This part holds the inboard bearing of a cart's drive axle. Take the axle as datum. It sits between two frame rails whose faces are 230 mm apart, with flat sides from 135 to 200 mm above the axle. The bearing unit has a 14 mm flange and four M10 bolts, 49.5 mm straight above, below, ahead and behind, where a key can reach them from outside. A 33 mm spacer turns on the axle and passes through here. The gearmotor's torque reaction, 690 N, arrives on an M10 screw 105 mm above the axle, and the bearing pushes down with up to 1.3 kN. The deck is 205 mm above and the road 115 mm below. Four a year, outdoors.

Everything here lies in one plane, so a flat S235 plate, laser-cut and welded between the rails, does the job. Threads set its thickness: an M10 × 25 bolt through the 14 mm flange has 11 mm left, and 12 mm of plate uses all of it.

The plate is 230 mm wide where it meets the rails and tapers to 140 mm at its lower edge, 70 mm under the axle. That leaves 15.5 mm of steel below the lowest thread and 45 mm to the road. The 40 mm axle hole clears the spacer by 3.5 mm all round. Five M10 threads are tapped in a jig after cutting, four for the bearing and one for the torque reaction. A 160 × 50 mm window lies above them, 20 mm clear of the upper thread.

The part in FreeCAD (millimetres):

```python
"""Inner drive plate. Its origin lies on the axle; y points up, and z runs along the axle."""

import FreeCAD as App
import Part
from FreeCAD import Vector

SHEET = 2
DECK = 322
TUBE_W = 45
TUBE_H = 75
TUBE_R = 5
CROSS_Y = (67.5, 492.5, 1007.5, 1312.5, 1587.5, 1812.5, 1977.5)  # middles of the cart's cross rails, from its front end; this plate hangs between the fourth and the fifth
WHEEL_D = 230
AXLE_Z = WHEEL_D / 2
AXLE_D = 25
DRIVE_T = 12
DRIVE_NOSE = 140
UCF_TURNED = [(49.5, 0), (0, 49.5), (-49.5, 0), (0, -49.5)]
TORQUE_R = 105


def upright_edges(shape):
    """The edges that run through the plate's thickness."""
    return [e for e in shape.Edges if abs(e.CenterOfMass.z + DRIVE_T / 2) < 0.01]


def circles(d, *points):
    return [Part.makeCylinder(d / 2, DRIVE_T, Vector(x, y, -DRIVE_T)) for x, y in points]


threads = [*UCF_TURNED, (0, TORQUE_R)]
window = (-80, 80, 130, 180)

half, top = (CROSS_Y[4] - CROSS_Y[3] - TUBE_W) / 2, DECK - SHEET - TUBE_R - AXLE_Z
points = [(-DRIVE_NOSE / 2, -DRIVE_NOSE / 2), (DRIVE_NOSE / 2, -DRIVE_NOSE / 2), (half, top - TUBE_H), (half, top), (-half, top), (-half, top - TUBE_H)]
outline = Part.makePolygon([Vector(x, y, -DRIVE_T) for x, y in points + points[:1]])
plate = Part.Face(outline).extrude(Vector(0, 0, DRIVE_T))
plate = plate.makeFillet(DRIVE_T, [e for e in upright_edges(plate) if abs(e.CenterOfMass.y + DRIVE_NOSE / 2) < 0.01])

x0, x1, y0, y1 = window
opening = Part.makeBox(x1 - x0, y1 - y0, DRIVE_T, Vector(x0, y0, -DRIVE_T))
opening = opening.makeFillet(DRIVE_T, upright_edges(opening))

for tool in [*circles(AXLE_D + 15, (0, 0)), *circles(10, *threads), opening]:
    plate = plate.cut(tool)

result = plate
Part.show(result)
```
